A gearmotor's shaft is too short to reach the track sprocket of our small robot. Design the piece between them. Distances run outward from the side plate's outer face.

- Shaft: 5 mm, ends at 14 mm in a 0.6 mm chamfer, with a flat (4.5 mm across) from 1 mm outward.
- Sprocket: a hexagon bore at least 12.2 mm across flats from 19.5 to 27.5 mm, then an 8.2 mm round hole in a 2 mm plastic disc from 39.5 to 41.5 mm.
- An M4 x 10 screw with 1.9 mm of washers, 12 mm across, keeps the sprocket on.

The sprocket's place along the shaft must repeat on every unit, as its teeth enter narrow windows. Torque reaches 0.35 N m in both directions, with up to 19 N of side load at 30.5 mm. The piece must not touch the plate. Quantity: 4,000 a year.

The sprocket's bore calls for a hexagon, so I start from 12 mm hexagon bar in 6061-T6 and turn both ends. No milling is needed.

The shaft's end sets the position: it stops on the flat floor of a 13 mm deep bore. That leaves 1 mm to the plate. The first 15 mm are turned to 11.8 mm, and two M3 threads are cut there for set screws on the shaft's flat. At stall their flat tips, 1 mm from centre to edge, share 350 / 1 = 350 N.

At the outer end an 8 mm spigot carries the plastic disc against a shoulder. It is 2.1 mm long for a 2 mm disc, so the screw's washer bears on metal and does not squeeze the plastic. The M4 thread is 10 mm deep for 8.1 mm of screw. The total length is 40.6 mm, and the finish is anodised.

The part in CadQuery (millimetres):

```python
"""Coupling. Hexagon bar, turned round at both ends; the set screws come in along -x.

z runs outward from the coupling's inner end, which lies 1 mm off the side plate's outer face. The places of plate, track and discs count from the robot's middle.
"""

import cadquery as cq
from math import cos, pi, radians, tan

SHEET = 2  # thickness of the side plate
TOOTH_ROWS = (13.5, 33.5)
TRACK_X = 86.5  # inner edge of a track
PLATE_X = 77.5  # inner face
PLATE_OUT = PLATE_X + SHEET
SHAFT_D = 5
SHAFT_L = 16
DISC_T = 2
DISC_XS = [TRACK_X + row - DISC_T / 2 for row in TOOTH_ROWS]  # inner faces of the two rows
COUPLING_D, COUPLING_AF, COUPLING_ROUND, COUPLING_GAP, EDGE_BREAK = 11.8, 12, 15, 1, 0.5
COUPLING_X = PLATE_OUT + COUPLING_GAP
SPIGOT_D, SHOULDER_Z = 8, DISC_XS[1] - COUPLING_X
COUPLING_L = SHOULDER_Z + DISC_T + 0.1  # the centre screw bears on the metal, not on the sprocket
BORE_L = PLATE_X + SHAFT_L - COUPLING_X  # the shaft's end stops on the flat floor, which puts the teeth in line with their windows
REAMED_L, BORE_DRILL, CENTRE_THREAD_L, TAP_DRILL, TAP_DRILL_L = BORE_L - 0.5, 4.8, 10, 3.3, 13
SET_SCREW_ZS = (4, 10)

corner = COUPLING_AF / 2 / cos(pi / 6) + 0.1
slope = corner - COUPLING_D / 2
point = tan(radians(31))  # of a 118 degree drill

bore = [(0, BORE_L), (BORE_DRILL / 2, BORE_L), (BORE_DRILL / 2, REAMED_L), (SHAFT_D / 2, REAMED_L), (SHAFT_D / 2, EDGE_BREAK), (SHAFT_D / 2 + EDGE_BREAK, 0)]
neck = [(COUPLING_D / 2 - EDGE_BREAK, 0), (COUPLING_D / 2, EDGE_BREAK), (COUPLING_D / 2, COUPLING_ROUND), (corner, COUPLING_ROUND + slope)]
spigot = [(corner, SHOULDER_Z - slope), (COUPLING_D / 2, SHOULDER_Z), (SPIGOT_D / 2, SHOULDER_Z), (SPIGOT_D / 2, COUPLING_L - EDGE_BREAK), (SPIGOT_D / 2 - EDGE_BREAK, COUPLING_L)]
tapped = [(2.2, 0), (2, 0.2), (2, CENTRE_THREAD_L), (TAP_DRILL / 2, CENTRE_THREAD_L), (TAP_DRILL / 2, TAP_DRILL_L), (0, TAP_DRILL_L + point * TAP_DRILL / 2)]
turned = (
    cq.Workplane("XZ")
    .polyline(bore + neck + spigot + [(r, COUPLING_L - depth) for r, depth in tapped])
    .close()
    .revolve(360, (0, 0), (0, 1))
)

# two M3 threads
set_screws = (
    cq.Workplane("YZ")
    .pushPoints([(0, z) for z in SET_SCREW_ZS])
    .circle(1.5)
    .extrude(COUPLING_D)
)

coupling = (
    cq.Workplane("XY")
    .polygon(6, COUPLING_AF / cos(pi / 6))
    .extrude(COUPLING_L)
    .intersect(turned)
    .cut(set_screws)
)

result = coupling
```
